On a workshop heater, the painter presses 13 keys with dusty or gloved fingers, and dust must stay out of the switches. The part asked for covers the flat steel control panel, 90 mm wide and 562 mm high.

Positions are from the middle of the panel's lower edge. Keys are at x = ±18 mm and y = 267, 298, 320, 342 and 398 mm, and at x = -21, 0 and 21 mm, y = 364 mm. The panel has a 16 mm hole at each, and the switch's button stands 0.5 mm proud of the panel's face. Two readouts, 50.3 x 19 mm and flush with the face, are centred at y = 431 and 465 mm in openings of 52 x 21 mm. Screws of 2.9 mm pass at x = ±39.5 mm, y = 6, 188, 370 and 552 mm. Make 2,000 a year.

One sheet without joints keeps the dust out, so the keys have to be part of it. I use polyester film of 0.254 mm, which flexes over the panel's 16 mm holes and is glued to the steel between them.

The buttons stand 0.5 mm proud, and a flat film would rest on them. Each key is therefore embossed 0.6 mm high, which leaves 0.1 mm above the button. The embossing is 13 mm across with 45 degree sides, so a ring of flat film remains inside each hole to bend. The raised edge can also be felt through a glove.

The windows are 50 x 18 mm, slightly smaller than the readouts, so that the print around them hides the gap in the steel. They are clear areas, and the sheet runs on over the readouts. Cut openings of that size would lap over the readouts by only 0.15 mm at the ends and 0.5 mm above and below, with nothing to seal them, and dust could get in there and reach the switches behind the panel. The film is therefore clear polyester, printed on the back everywhere but in the windows. The glue stops at the edges of the panel's 52 x 21 mm openings, so that the film doesn't stick to the readouts. Screw holes are 3.2 mm. The keys are formed hot over a plate, then screw holes and outline are routed.

CAD program (OpenSCAD, mm):

```openscad
// Keypad overlay.

$fn = 96;

PANEL_W = 90;
PANEL_SCREW_Y = 39.5;
OVERLAY_T = 0.254;
CONTROL_H = 562;
CONTROL_SCREWS = [for (i = [0:3], s = [-1, 1]) [s * PANEL_SCREW_Y, 6 + 182 * i]];
KEYS = concat(
    [for (y = [398, 342, 320, 298, 267], x = [-18, 18]) [x, y]],
    [for (x = [-21, 0, 21]) [x, 364]]
);
KEY_D = 13;
KEY_RISE = 0.6;

eps = 0.01;

// Whole over the readouts: their 50 x 18 windows are clear areas in the print, without glue.
module overlay_film() {
    linear_extrude(OVERLAY_T)
        difference() {
            translate([0, CONTROL_H / 2])
                offset(r = 1.5) offset(delta = -1.5)
                    square([PANEL_W, CONTROL_H], center = true);
            for (p = CONTROL_SCREWS)
                translate(p) circle(d = 3.2);
        }
}

// The embossed keys, as they rise from a face at that height.
// Their flanks run on below the face by eps.
module key_pillows(lift) {
    for (p = KEYS)
        translate([p[0], p[1], lift - eps])
            cylinder(h = KEY_RISE + eps, r1 = KEY_D / 2 + KEY_RISE * eps / KEY_RISE, r2 = KEY_D / 2 - KEY_RISE);
}

module keypad_overlay() {
    difference() {
        union() {
            overlay_film();
            key_pillows(OVERLAY_T);
        }
        key_pillows(0);
    }
}

keypad_overlay();
```
